- Joins a two-lug fork to a deck frame, and takes one of the bolts that hold the payload.
- Datum: midway between two parallel 40 mm tubes, 139.7 mm apart face to face. x runs across the tubes.
- The fork's ball lies at x = -5, y = 0, 42 mm below the plate. Its bolt runs at 30° to x.
- Lugs: 8 mm thick and 56 wide at the top, centred 31 mm either side of the ball. Each has a tab 20 wide and 7 high.
- Payload bolt: M10 from above, at x = 0, y = -8.7.
- In two of the four places on a deck, this layout is mirrored.
- A skin lies flat on top. The leg's force peaks at 4.1 kN under the motor's torque and at 7.1 kN under its brake.
- 240 a year.

One part can serve both layouts if it works either way up. So this is a flat plate with plain slots and a thread right through, and turning it over gives the mirrored fork.

It is laser-cut from 10 mm S235, which welds well and gives the M10 bolt a full diameter of thread. The 139.7 mm length fills the space between the tubes. The width is 110 mm: the slanted lugs reach 42 mm from the middle line, which leaves 13 mm beyond them for their welds.

Two slots of 8.6 x 20.6 mm locate the lugs' tabs with 0.6 mm of play, so the fork's angle comes from the laser and not from the welder's square. The tabs stop 3 mm below the top, which leaves room for a weld that can be ground flush under the skin. The thread is tapped after cutting, and the plate is coated with the frame.

The model, in FreeCAD:

```python
"""Slant joint plate."""

import math
import FreeCAD as App
import Part
from FreeCAD import Vector

UPPER_U = 415
UPPER_T = -10
BALL_W = 22
SPACER_L = 16
BALL_STACK = BALL_W / 2 + SPACER_L
TUBE = 40
CROSS_PITCH = UPPER_U * math.cos(math.radians(30)) / 2  # each fork hangs between two cross tubes
PAYLOAD_TAP = 10
PLATE_L, PLATE_W, PLATE_T = CROSS_PITCH - TUBE, 110, 10  # joint plates, right under the skin
LUG_T = 8
TAB_W = 20
TAB_PLAY = 0.6


def cos(degrees):
    return math.cos(math.radians(degrees))


SLANT_TAP = (0, UPPER_T * cos(30))


def rectangle(length, width, x=0):
    return Part.makePlane(length, width, Vector(x - length / 2, -width / 2, 0))


def joint_plate_outline(angle, ball_x):
    """Two slots locate the lugs of one fork, whose bolt lies at that angle."""
    outline = rectangle(PLATE_L, PLATE_W)
    for turn in (angle, angle + 180):
        slot = rectangle(LUG_T + TAB_PLAY, TAB_W + TAB_PLAY, BALL_STACK + LUG_T / 2)
        slot.rotate(Vector(0, 0, 0), Vector(0, 0, 1), turn)
        slot.translate(Vector(ball_x, 0, 0))
        outline = outline.cut(slot)
    return outline.Faces[0]


def slant_plate_outline():
    return joint_plate_outline(30, UPPER_T / 2)


outline = slant_plate_outline()
tap_at = Vector(*SLANT_TAP, -PLATE_T / 2)

part = outline.translated(Vector(0, 0, -PLATE_T / 2)).extrude(Vector(0, 0, PLATE_T))
part = part.cut(Part.makeCylinder(PAYLOAD_TAP / 2, PLATE_T, tap_at))  # M10

result = part
Part.show(result)
```
